- **Job:** hold two parallel beams of a gantry bridge 95 mm apart, centre to centre, and level with each other.
- **Beams:** 60 mm wide slotted profile, with flat undersides in one plane. From the midpoint between them, the slots' centre lines are at ±32.5 and ±62.5 mm, and the outer edges at ±77.5 mm. The slots take M6 nuts and are 9.2 mm deep.
- **Room:** below the beams only, and not past their outer edges.
- **Load:** a passing carriage puts about 100 N on one beam and 70 N on the other.
- **Surroundings:** indoors, some oil mist.
- **Number:** four a year.

Two screws in each beam, 30 mm apart, give their friction in the slots a lever against racking; with one screw each, the tie could pivot on the beam. That sets four holes at ±32.5 and ±62.5 mm in a plain bar of 141 x 30 x 10 mm. The ends stay 7 mm inside the beams' outer edges.

It is milled from 6061-T6 plate, as four pieces justify no tooling. All the work on the holes is from one face. Each is 6.6 mm with an 11 mm counterbore, 6.5 mm deep, so the heads lie below the surface. That leaves 3.5 mm of plate under the head, and a 10 mm long screw reaches 6.5 mm into the slot. It fills most of the nut and stays clear of the slot's floor.

The model, in CadQuery:

```python
"""Cross tie."""

import cadquery as cq

BOTH = (-1, 1)
CLEARANCE = {3: 3.4, 4: 4.5, 5: 5.5, 6: 6.6, 8: 9.0}
COUNTERBORE = {4: 8, 5: 10, 6: 11}
SUNK = {4: 4.5, 5: 5.5, 6: 6.5}
PLATE_T = 10
CELL = 30
REAR_Y = -15
FRONT_Y = -110
TIE_W = 30
TIE_L = 141
TIE_Y = (REAR_Y + FRONT_Y) / 2
TIE_HOLE_YS = [y + s * CELL / 2 - TIE_Y for y in (REAR_Y, FRONT_Y) for s in BOTH]

tie = (
    cq.Workplane("XY", origin=(0, 0, -PLATE_T))
    .box(TIE_W, TIE_L, PLATE_T, centered=(True, True, False))
    .faces("<Z")
    .workplane(origin=(0, 0, -PLATE_T))
    .pushPoints([(0, y) for y in TIE_HOLE_YS])
    .cboreHole(CLEARANCE[6], COUNTERBORE[6], SUNK[6])
)

result = tie
```
